- Tube of an electric cylinder. A piston slides in it at up to 300 mm/s.
- Datum: lower end. Angles from the sensor side.
- Lower end: joined to a steel flange, whose 49.95 mm spigot reaches 17 mm in.
- Piston: runs on plastic bands in a 50 mm bore. Its body spans 30.5 to 84.5 mm parked, and moves up 160 mm.
- Upper end: a screwed cap with a bore of 53.5 mm above an M55 × 1 thread. Its buffer hangs 9 mm into the tube, and must start 0.5 mm beyond the piston's travel.
- Outside: two sensor boxes, which switch on a magnet in the piston. M3 screws at ±30°, heights 54, 76, 207 and 229 mm, reach 1.6 mm in. An M6 breather at 0° must stay below the piston. A 6 mm drive-in grease nipple sits at 180°, 42 mm up.
- The cap can be pulled with 7 kN at the stop.
- Needed: 120 a year.

The switches must see the magnet through the wall, which rules out mild steel. I take 304 stainless tube: it is hardly magnetic and can be welded to the flange.

The length follows from the travel: 84.5 + 160 + 0.5 + 9 = 254 mm. With 55 mm outside, the wall is 2.5 mm, and an M3 screw stops 0.9 mm short of the bore. At the stop, the root of the cap's thread sees about 7,000 / 307 = 23 MPa.

The top 4 mm are turned to a 53.45 mm pilot, so the cap is centred by a plain fit and not by its thread. The breather hole sits at 21 mm, in the short space between the spigot's end and the parked piston.

The bands pass over the sensor and nipple holes on every stroke, and a burr would cut them. So the tube is turned, then drilled and tapped, and honed last. Both bore ends have a 0.5 mm lead-in.

The model, in build123d:

```python
"""Barrel. The bore is honed after the side holes are tapped, so no burr stands in the bands' way."""

from build123d import *

RELIEF_DEEP = 0.8
LEAD_IN = 0.5  # chamfer on pilots, seats and shaft ends
PILOT_PLAY = 0.05
YOKE_BACK = 32
HOUSING_H = 39
DRIVE_Z = YOKE_BACK + HOUSING_H
DRIVE_T = 8
FLANGE_Z = DRIVE_Z + DRIVE_T
FLANGE_T = 12
SPIGOT_H = 17
BARREL_Z, BARREL_D, BARREL_BORE, BARREL_L = FLANGE_Z + FLANGE_T, 55, 50, 254
CAP_PILOT = 53.5
BARREL_PILOT_H = 4
OVERRUN = 0.5
BUFFER_GIVE = 3
BREATHER_Z = 112
NIPPLE_D = 6
NUT_Z = BARREL_Z + SPIGOT_H + BUFFER_GIVE + OVERRUN
NUT_FLANGE_T = 10
GREASE_AT = 11.5
NIPPLE_Z = NUT_Z + NUT_FLANGE_T + GREASE_AT
BOX_LOWER_Z, BOX_UPPER_Z = 136, 329  # their outer ends
BOX_TAB_ANGLE = 30
BOX_SCREW_AT = (9, 31)


def turned(x, y, angle):
    return tuple(Vector(x, y).rotate(Axis.Z, angle))[:2]


def revolved(*outline):
    """A turned body about z from (diameter, z) corners."""
    with BuildPart() as body:
        with BuildSketch(Plane.XZ):
            Polygon(*[(d / 2, z) for d, z in outline], align=None)
        revolve(axis=Axis.Z)
    return body.part


def radial(angle, z, radius):
    """A place on a round face, z outward; the angle counts from +y."""
    out = Vector(*turned(0, 1, angle))
    return Location(Plane(out * radius + Vector(0, 0, z), (0, 0, 1), out))


BOX_SCREWS = [(i * BOX_TAB_ANGLE, z) for i in (-1, 1) for z in BOX_SCREW_AT]
BARREL_TAPS = [(3, angle, end + way * z - BARREL_Z) for end, way in ((BOX_LOWER_Z, 1), (BOX_UPPER_Z, -1)) for angle, z in BOX_SCREWS] + [(6, 0, BREATHER_Z - BARREL_Z)]
NIPPLE_AT = radial(180, NIPPLE_Z - BARREL_Z, BARREL_D / 2)
BARREL_PILOT = CAP_PILOT - PILOT_PLAY
BARREL_END = [(BARREL_PILOT - LEAD_IN, 0), (BARREL_PILOT, -LEAD_IN / 2), (BARREL_PILOT, -BARREL_PILOT_H), (BARREL_D, -BARREL_PILOT_H - RELIEF_DEEP)]

mouth = BARREL_BORE + 2 * LEAD_IN
tube = revolved((BARREL_D, 0), (mouth, 0), (BARREL_BORE, LEAD_IN), (BARREL_BORE, BARREL_L - LEAD_IN), (mouth, BARREL_L), *[(d, BARREL_L + z) for d, z in BARREL_END])
with BuildPart() as barrel:
    add(tube)
    for d, angle, z in BARREL_TAPS:
        with Locations(radial(angle, z, BARREL_D / 2)):
            Cylinder(d / 2, 8, mode=Mode.SUBTRACT)
    with Locations(NIPPLE_AT):
        Cylinder(NIPPLE_D / 2, 8, mode=Mode.SUBTRACT)

result = barrel.part
```
